Job: a double gear that idles on the wheel shaft of a small gearbox, turning faster than the shaft does. 60,000 a year, greased for life.

Heights are in mm along the shaft from the case joint, positive toward the wheel. The shaft's nylon journal is 6.5 in diameter, from −5.2 to 0.4. Below it a gear fixed to the shaft ends at −5.2. Above it the case has a sleeve, 8.2 in diameter, ending at 0.5. The sleeve takes the shaft's end thrust and must never press on this gear. The gear is laid in the case before the shaft, so it has to find its own centre there.

On an axis 11.5 away are two nylon gears, module 0.5, 20°:
- driving: 10 teeth, shift +0.35, from −2.9 to 1.5;
- driven: 28 teeth, shift −0.4, from −4.8 to −3.

The driven one takes 5 N at stall. A crown gear's teeth pass at 1.65.

With 46 teeth to each pair, the driving pinion calls for 36 teeth here and the driven gear for 18. Acetal suits both nylon neighbours and the nylon journal, and one moulding carries both sets of teeth.

The tight place is the small end, which has to go round a 6.5 mm journal. The bore is 6.65 mm. A profile shift of +0.4 lifts the tooth roots to 8.15 mm diameter and leaves a wall of 0.75 mm. Without the shift only 0.55 mm would remain.

The upper face has a recess, 8.6 mm wide and 0.6 mm deep, which drops over the sleeve's end. During assembly it centres the gear until the shaft goes through. In use the recess floor is at 0.3 mm and the journal ends at 0.4 mm, so the shaft meets the sleeve first and the gear stays free.

The gate sits in a well in the same face, clear of the crown gear.

CAD program (FreeCAD, mm):

```python
"""Second gear."""

import FreeCAD as App
import Part
from FreeCAD import Vector
import math

LEAD_IN = 0.4
SLEEVE_D = 8.2
MODULE, PRESSURE_ANGLE, BACKLASH, ROOT_FILLET = 0.5, 20, 0.08, 0.12
FULL_TOOTH = (1, 1.25)
SECOND_WHEEL = (36, -0.35)
SECOND_PINION = (18, 0.4)
END_PLAY = 0.1
GEAR_PLAY = 0.15
THRUST_Z = -7.6
OUTPUT_Z = (THRUST_Z + END_PLAY, -5.2)
SECOND_Z = (OUTPUT_Z[1] + END_PLAY, -1.4, 0.9)
PILOT_DEPTH, PILOT_PLAY = 0.6, 0.4  # the second gear's recess centres it on the case's sleeve until the shaft goes in
GATE_WELL = (2, 0.5)  # sinks a gate's stub below the face
SECOND_GATE_R = 6.3
JOURNAL_D = 6.5  # carries the second gear, and ends in the thrust shoulder


def polar(radius, angle, z=0):
    return Vector(radius * math.cos(angle), radius * math.sin(angle), z)


def half_tooth(gear, radius):
    """Half the angle that an involute tooth takes at a radius."""
    teeth, shift = gear
    pressure = math.radians(PRESSURE_ANGLE)
    roll = math.acos(min(MODULE * teeth / 2 * math.cos(pressure) / radius, 1))
    return ((math.pi / 2 + 2 * shift * math.tan(pressure) - BACKLASH / MODULE / 2) / teeth
            + math.tan(pressure) - pressure - math.tan(roll) + roll)


def gear_outline(gear, z, gap_on_x=False, depth=FULL_TOOTH):
    teeth, shift = gear
    pitch_r = MODULE * teeth / 2
    tip, root = pitch_r + MODULE * (depth[0] + shift), pitch_r - MODULE * (depth[1] - shift)
    foot = max(root, pitch_r * math.cos(math.radians(PRESSURE_ANGLE)))

    # the root fillet touches the root circle and the radial line below the flank
    half_foot = half_tooth(gear, foot)
    fillet_r = root + ROOT_FILLET
    half_root = half_foot + math.asin(ROOT_FILLET / fillet_r)
    middle = polar(fillet_r, half_root) + polar(ROOT_FILLET, (half_foot + half_root) / 2 - 3 * math.pi / 4)

    # one side of a tooth, from root to tip, as radius and angle
    side = [
        (root, half_root),
        (math.hypot(middle.x, middle.y), math.atan2(middle.y, middle.x)),
        (math.sqrt(fillet_r ** 2 - ROOT_FILLET ** 2), half_foot),
    ]
    side += [(r, half_tooth(gear, r)) for r in (foot, (foot + tip) / 2, tip)]

    step = 2 * math.pi / teeth
    edges = []
    for i in range(teeth):
        angle = (i + gap_on_x * 0.5) * step
        p = [polar(r, angle - half, z) for r, half in side]
        p += [polar(r, angle + half, z) for r, half in reversed(side)]
        gap = polar(root, angle + step / 2, z)
        next_tooth = polar(root, angle + step - half_root, z)
        edges += [
            Part.Arc(p[0], p[1], p[2]).toShape(),
            Part.LineSegment(p[2], p[3]).toShape(),
            Part.Arc(p[3], p[4], p[5]).toShape(),
            Part.LineSegment(p[5], p[6]).toShape(),
            Part.Arc(p[6], p[7], p[8]).toShape(),
            Part.LineSegment(p[8], p[9]).toShape(),
            Part.Arc(p[9], p[10], p[11]).toShape(),
            Part.Arc(p[11], gap, next_tooth).toShape(),
        ]
    return Part.Face(Part.Wire(edges))


def gate_well(radius, z):
    top_r, depth = GATE_WELL[0] / 2, GATE_WELL[1]
    bottom_r = top_r - depth * math.tan(math.radians(10))
    return Part.makeCone(bottom_r, top_r, depth, Vector(radius, 0, z - depth))


def compound_gear(pinion, wheel, faces, bore, gate_r):
    gear = gear_outline(pinion, faces[0], gap_on_x=True).extrude(Vector(0, 0, faces[1] - faces[0]))
    gear = gear.fuse(gear_outline(wheel, faces[1]).extrude(Vector(0, 0, faces[2] - faces[1])))
    gear = gear.cut(Part.makeCylinder(bore / 2, faces[2] - faces[0] + 2, Vector(0, 0, faces[0] - 1)))
    return gear.cut(gate_well(gate_r, faces[2]))


def bore_mouths(gear, bore):
    return [e for e in gear.Edges
            if isinstance(e.Curve, Part.Circle) and e.isClosed() and abs(2 * e.Curve.Radius - bore) < 0.01]


bore = JOURNAL_D + GEAR_PLAY
gear = compound_gear(SECOND_PINION, SECOND_WHEEL, SECOND_Z, bore, SECOND_GATE_R)
gear = gear.cut(Part.makeCylinder((SLEEVE_D + PILOT_PLAY) / 2, PILOT_DEPTH + 1, Vector(0, 0, SECOND_Z[2] - PILOT_DEPTH)))
gear = gear.makeChamfer(LEAD_IN / 2, bore_mouths(gear, bore))

result = gear
Part.show(result)
```
